We need the shaft that joins an oven door's handle to the latch cam inside the door. It turns 90°.

All positions are along its axis from the door's front face.

- Bearing: a fixed sleeve of 12 mm bore, from 3.5 mm outside to 21 mm inside. A nylon thrust washer, 12 x 24 x 1.5 mm, lies on its outer end.
- Handle: plastic, moulded directly onto the shaft from 6.6 mm outward. The shaft may reach 35 mm out.
- Stop: a 5 mm spring pin, 20 mm long, crosses the shaft 24 mm inside, level when the handle hangs down.
- Cam: 8 mm thick, its front face 31 mm inside, with a hole of 8 x 12 mm whose long side is upright when latched. It goes on from inside the door, after the shaft, and must sit tight endways.

The keeper pulls the cam inward with 175 N at 30 mm from the axis. The user may put 5 N m on the handle. Room air, warm door. Build rate: 2,000 ovens a year, one shaft each.

Bearing and cam go on from the inner end, so I turn the shaft from bar with a single collar between handle and bearing. Free-cutting steel suits the turning, and zinc keeps rust off.

The journal is 11.9 mm, for 0.1 mm of play in the sleeve. The collar is 16 mm in diameter and fills the 1.6 mm between washer and handle. It passes the latch's pull to the washer at 175 / 88 mm² = 2 MPa, and it also closes the handle's mould round the shaft.

Two pairs of flats are milled 7.9 mm apart. One pair, 22 mm long, keys the handle; the other drives the cam. The cam's flats start at 31 mm and leave a shoulder for it. The shaft ends 0.3 mm short of the cam's back, so an M5 screw and washer in the tapped end clamp the cam and not the shaft.

The pull's offset bends the shaft with 175 x 30 = 5,250 N mm. At the cam's flats, with a section modulus of about 140 mm³, that is 37 MPa, far below yield.

The model, in FreeCAD:

```python
"""Latch shaft. Its collar shuts the handle's mould and takes the latch's pull to the thrust washer."""

import math
import FreeCAD as App
import Part
from FreeCAD import Vector

SLIP = 0.1
LEAD = 0.5
ROSE_T = 6
SHAFT_D = 12
SHAFT_COLLAR = 16
SLEEVE_OUT = 3.5
THRUST_T = 1.5
CROSS_PIN_IN = 24
CROSS_PIN_D = 5
CAM_THREAD = 7.5
CAM_IN = 31
CAM_T = 8
CAM_FLATS = 8
HANDLE_BACK, SHAFT_TIP, SHAFT_END = ROSE_T + 0.6, 34, 0.3 - CAM_IN - CAM_T
DRIVE_FLATS = (CAM_FLATS - SLIP, SHAFT_END, -CAM_IN)
KEY_FLATS = (CAM_FLATS - SLIP, 9, 31)


def revolve_z(*corners):
    """Corners are (radius, z)."""
    points = [Vector(u, 0, z) for u, z in corners]
    face = Part.Face(Part.makePolygon(points + points[:1]))
    return face.revolve(Vector(0, 0, 0), Vector(0, 0, 1), 360)


def blind_hole(d, core, mouth, end, spare):
    """Corners of a tapped or reamed hole, from its mouth. The core drill goes on by spare, and leaves its point."""
    way = math.copysign(1, end - mouth)
    floor = end + way * spare
    return [(d / 2, mouth), (d / 2, end), (core / 2, end), (core / 2, floor), (0, floor + way * 0.3 * core)]


def tapped_hole(d, pitch, mouth, end):
    return blind_hole(d, d - pitch, mouth, end, 3 * pitch)


def flats(across, z0, z1):
    """Two flats that face +x and -x."""
    return [Part.makeBox(10, 40, z1 - z0, Vector(x, -20, z0)) for x in (-across / 2 - 10, across / 2)]


r, rim, collar, end = (SHAFT_D - SLIP) / 2, SHAFT_COLLAR / 2, SLEEVE_OUT + THRUST_T, SHAFT_END
part = revolve_z(
    (0, SHAFT_TIP), (r - LEAD, SHAFT_TIP), (r, SHAFT_TIP - LEAD),
    (r, HANDLE_BACK), (rim, HANDLE_BACK), (rim, collar), (r, collar),
    (r, end + LEAD), (r - LEAD, end),
    *tapped_hole(5, 0.8, end, end + CAM_THREAD))
for cutter in flats(*DRIVE_FLATS):  # drive the cam
    part = part.cut(cutter)
for cutter in flats(*KEY_FLATS):  # key it into the handle
    part = part.cut(cutter)
part = part.cut(Part.makeCylinder(CROSS_PIN_D / 2, 2 * SHAFT_D, Vector(-SHAFT_D, 0, -CROSS_PIN_IN), Vector(1, 0, 0)))

result = part.removeSplitter()
Part.show(result)
```
